A gripper's nylon finger is held down at its front by one M2.5 socket screw, head 4.5 across, which enters a metal jaw plate. A small insert must take the clamping force in place of the nylon and still keep the finger down. With the plate's top as zero, the nylon floor round the screw is 2.8 thick, and a shaft 5.3 across is open above it for head and key. Gripping 36 N at the fingertip tries to lift the finger here with about 120 N, over and over. Each gripper has two such places, so 600 a year are needed, for dry indoor use.

Nylon creeps under a tightened screw, and the joint would go loose. The insert is therefore a brass sleeve that stands on the plate and carries the screw head itself, turned complete from bar.

It is 3.4 long: 2.8 through the nylon floor and a 0.6 flange on top. The bore is 2.7, which clears the M2.5 screw, and the shank is 3.5. That leaves a ring of 3.9 mm², which bears about 130 MPa at 500 N of clamping.

The flange is 5.1 across, nearly all that the 5.3 shaft allows, because it is what holds the nylon down. Round a 3.6 hole it covers 10 mm², so the 120 N lift presses the nylon with about 12 MPa.

CAD program (FreeCAD, mm):

```python
"""Toe sleeve."""

import FreeCAD as App
import Part
from FreeCAD import Vector

TOE_SLEEVE = (2.7, 3.5, 5.1, 3.4)
SLEEVE_FLANGE_T = 0.6


def make_sleeve(hole, shank, flange, length):
    sleeve = Part.makeCylinder(shank / 2, length)
    head = Part.makeCylinder(
        flange / 2, SLEEVE_FLANGE_T, Vector(0, 0, length - SLEEVE_FLANGE_T)
    )
    bore = Part.makeCylinder(hole / 2, length + 2, Vector(0, 0, -1))
    return sleeve.fuse(head).removeSplitter().cut(bore).removeSplitter()


result = make_sleeve(*TOE_SLEEVE)
Part.show(result)
```
